On a bag gripper a stainless side plate is carried by two sliding collars, and this piece joins plate to collar; 1,200 a year. Measure inward from the plate's bag-side face and up from the collar's axis: the plate's lower edge is 56 mm up; the collar, 27 mm across, lies from 17 to 47 mm in; and the 14 mm rod that it slides on comes down behind the plate and bends inward in the same plane, its inner surface curving at 23 mm radius about a point 17 mm in and 30 mm up. A swinging bag pushes the plate outward with 385 N at each joint, 91 mm up, and product dust and wash water reach everything.

The push tips the plate about the collar, so the joint needs length along the collar more than thickness. I make it a flat 6 mm plate of 304, laser-cut, which welds to both stainless neighbours.

Its foot lies on the collar for 24 mm. The moment there is 385 N × 78 mm = 30 N m, and 30,000 / (6 × 24² / 6) = 52 MPa, well within the steel. The other edge runs up the plate for 22 mm above its lower edge, enough for a fillet on each side.

A square lower corner would lie 23.9 mm from the centre of the rod's bend, where the rod's surface is at 23 mm, so it would foul the rod. I cut it off at 45° by 19 mm. The inner edge slopes from the collar up to the plate, and the edges are tumbled, as the bag lies against them.

The model, in CadQuery:

```python
"""Centring gusset, lying flat on z = 0. The side plate's bag-side face is at x = -225, with inward toward +x; the collar's axis is at y = -502.25, with up toward +y."""

import cadquery as cq

KNEE_Y = 275
LEG_W = 22
TINE_D = 14
TINE_Z = -502
TINE_BEND = 30
BAR_T = 8
BAR_Y = KNEE_Y - LEG_W
TINE_Y = BAR_Y - BAR_T - TINE_D / 2
CENTRING_BOTTOM = -446
CENTRING_T = 6
CENTRING_Y = TINE_Y - TINE_D / 2 - CENTRING_T
COLLAR_D = 27
COLLAR_BORE = 14.5
COLLAR_L = 30
COLLAR_Y, COLLAR_Z = TINE_Y - TINE_BEND, TINE_Z + (TINE_D - COLLAR_BORE) / 2

foot, face = COLLAR_Z + COLLAR_D / 2, -CENTRING_Y

result = (
    cq.Workplane("XY")
    .polyline([
        (COLLAR_L - COLLAR_Y - 4, foot),
        (face + 4, CENTRING_BOTTOM + 22),
        (face, CENTRING_BOTTOM + 22),
        (face, foot + 19),
        (2 - COLLAR_Y, foot),
    ])
    .close()
    .extrude(CENTRING_T)
)
```
